A servo reads its output angle from a potentiometer, and any slack between the two shows up as hunting. Join them: the potentiometer's 2.0 mm shaft has a flat 0.5 mm from its centre over the last 2.0 mm. The output gear has a pocket on the same axis, 3.8 mm across and 2.0 mm deep, with a keyway 1.8 mm wide that reaches 2.9 mm from the axis. The flat must face the keyway. The shaft is pushed in blind from the pocket's mouth, after this piece is in the gear. Torque is only the wiper's drag. Some 20,000 are needed a year.

The joint needs no strength, only zero play, so it should be slightly springy. Acetal is, and it slides well as the shaft goes in.

The fits that take up play are tight by 0.04 mm. The bush is 3.84 mm across for the 3.8 mm pocket, its key is 1.84 mm wide for the 1.8 mm keyway, and the flat in its bore lies 0.46 mm from the centre, where the shaft's lies 0.5. The bore itself is 2.0 mm and leaves a wall of 0.92 mm.

The key reaches 2.7 mm, 0.2 short of the keyway's end. Its tip therefore stands free, and the moulding gate can leave its mark there. Key and flat point the same way, so the shaft fits at one angle only.

A 0.3 mm funnel round the bore guides the shaft in blind. The other end is chamfered 0.3 mm to start in the pocket. The full 2.0 mm of height gives the flat as long a grip as the pocket allows.

CAD program (build123d, mm):

```python
"""Coupler. Key and flat lie on +X; the shaft enters through a funnel at z = 0."""

from build123d import *

LEAD_IN = 0.3
COUPLER_D = 3.8
COUPLER_H = 2.0
KEY_W = 1.8
KEY_REACH = 2.7
COUPLER_GRIP = 0.04  # in the gear, and on the shaft's flat
POT_SHAFT_D, POT_FLAT = 2.0, 0.5  # D-shaft, 1.5 over its flat


def level(z):
    return Plane.XY.offset(z)


def half_section(points):
    """A turned piece's half section from (diameter, height) corners."""
    with BuildSketch(Plane.XZ) as section:
        with BuildLine():
            Polyline([(d / 2, z) for d, z in points], close=True)
        make_face()
    return section.sketch


def d_section(flat, z=0):
    """The potentiometer's shaft, with its flat at this distance along +X."""
    with BuildSketch(level(z)) as section:
        Circle(POT_SHAFT_D / 2)
        with Locations((flat, 0)):
            Rectangle(POT_SHAFT_D, POT_SHAFT_D, align=(Align.MIN, Align.CENTER), mode=Mode.SUBTRACT)
    return section.sketch


d = COUPLER_D + COUPLER_GRIP
with BuildPart() as part:
    with BuildSketch(), Locations((KEY_REACH / 2, 0)):
        SlotOverall(KEY_REACH, KEY_W + COUPLER_GRIP)
    extrude(amount=COUPLER_H)
    chamfer(part.edges().group_by(Axis.Z)[-1], LEAD_IN)
    revolve(half_section([(0, 0), (d, 0), (d, COUPLER_H - LEAD_IN), (d - 2 * LEAD_IN, COUPLER_H), (0, COUPLER_H)]), Axis.Z)
    extrude(d_section(POT_FLAT - COUPLER_GRIP), COUPLER_H, mode=Mode.SUBTRACT)
    chamfer(part.faces().sort_by(Axis.Z)[0].inner_wires()[0].edges(), LEAD_IN)

result = part.part
```
